Wanted: the hollow shaft of a 3,000 rpm joint motor, rated 0.45 N m. A 12 mm tube passes through its middle and turns much more slowly; the two must not touch.

Along z, from the joint's gear seat, the shaft carries:
- the gear's input hub, z 16.5 to 23.5, bore 16.02 mm with a driving flat 7.32 mm from the axis;
- a 17 mm lip seal, z 24 to 27, in grease;
- two 17 × 26 × 5 bearings, from z 28.5 and z 55, the front one fitted from the front and the rear one from the back;
- a magnet ring, bore 20.04 mm, z 39 to 53, fitted from the back and bonded with retaining compound;
- a brake disc, z 60.5 to 66.5, with the same flatted bore as the input hub;
- an encoder hub, bore 16.02 mm, from z 66.5, bonded with a weak grade, so that it pulls off for service.

We build 600 a year.

A lip seal and two bearings run on this shaft, so it is 42CrMo4, turned, with its seats ground. As bought, hardened and tempered, this steel has only about 30 HRC, and the seal would wear a groove in it; its track needs at least 45 HRC. So the shaft must be nitrided, about 0.2 mm deep, before the last light grinding. The bearing seats are 17.006 mm, a light press fit.

The 12.7 mm bore leaves 0.35 mm all round the inner tube. The diameters rise from both ends toward the middle, so every piece slides on from its own side. Shoulders of 19.5 mm stop the bearings, and a 23 mm collar from z = 36 to 39 stops the magnet ring. The front seat runs on under the lip seal.

Both 16 mm ends have a flat 7.3 mm from the axis, which drives the gear hub in front and the brake disc behind without keys. The wall is thinnest there, 7.3 − 6.35 = 0.95 mm. As a thin tube it sees about 450 / (2 × 160 × 0.95) = 1.5 MPa at rated torque, so the flat costs no useful strength. The shaft ends at z = 71.

The model, in build123d:

```python
"""Rotor shaft."""

from build123d import *

GEAR_RING = 16.5
GEAR_LENGTH = 23.5
MAGNET_SEAT = 20
MAGNET_Z = 39
MAGNET_TOP = 53
BEARING_BORE = 17
BEARING_WIDTH = 5
BEARING_JOURNAL = BEARING_BORE + 0.006
FRONT_BEARING_Z = 28.5
REAR_BEARING_Z = 55
SHIELD_TOP = 61
SHAFT_END_D, SHAFT_BORE, SHAFT_FLAT, SHAFT_SHOULDER_D, SHAFT_COLLAR_D, SHAFT_TOP = 16, 12.7, 7.3, 19.5, 23, 71
UP = (Align.CENTER, Align.CENTER, Align.MIN)


def outline(points, plane=Plane.XZ):
    """A closed outline; a third number rounds that corner."""
    with BuildSketch(plane) as sketch:
        Polygon(*[p[:2] for p in points], align=None)
        for x, y, radius in (p for p in points if len(p) == 3):
            fillet(sketch.vertices().sort_by_distance((x, y, 0))[0], radius)
    return sketch.sketch


def shaft_steps(end, way, steps):
    """One end of the rotor shaft from its tip inward: each step is a diameter and the z where it stops."""
    points, z = [], end
    for d, stop in steps:
        points += [(d / 2 - 0.3, z), (d / 2, z + 0.3 * way), (d / 2, stop)] if d != SHAFT_SHOULDER_D else [(d / 2, z), (d / 2, stop)]
        z = stop
    return points


SHAFT_COLLAR_Z, SHAFT_FLATS = MAGNET_Z - 3, ((GEAR_RING, GEAR_LENGTH), (SHIELD_TOP - 0.5, SHAFT_TOP))
SHAFT_FRONT = shaft_steps(GEAR_RING, 1, [(SHAFT_END_D, GEAR_LENGTH), (BEARING_JOURNAL, FRONT_BEARING_Z + BEARING_WIDTH), (SHAFT_SHOULDER_D, SHAFT_COLLAR_Z)]) + [(SHAFT_COLLAR_D / 2, SHAFT_COLLAR_Z)]
SHAFT_REAR = shaft_steps(SHAFT_TOP, -1, [(SHAFT_END_D, SHAFT_FLATS[1][0]), (BEARING_JOURNAL, REAR_BEARING_Z), (SHAFT_SHOULDER_D, MAGNET_TOP)]) + [(MAGNET_SEAT / 2, MAGNET_TOP), (MAGNET_SEAT / 2, MAGNET_Z), (SHAFT_COLLAR_D / 2, MAGNET_Z)]

with BuildPart() as part:
    revolve(outline([(SHAFT_BORE / 2, GEAR_RING), *SHAFT_FRONT, *SHAFT_REAR[::-1], (SHAFT_BORE / 2, SHAFT_TOP)]), Axis.Z)
    for z0, z1 in SHAFT_FLATS:
        with Locations((SHAFT_FLAT + 2, 0, z0)):
            Box(4, SHAFT_END_D, z1 - z0, align=UP, mode=Mode.SUBTRACT)

result = part.part
```
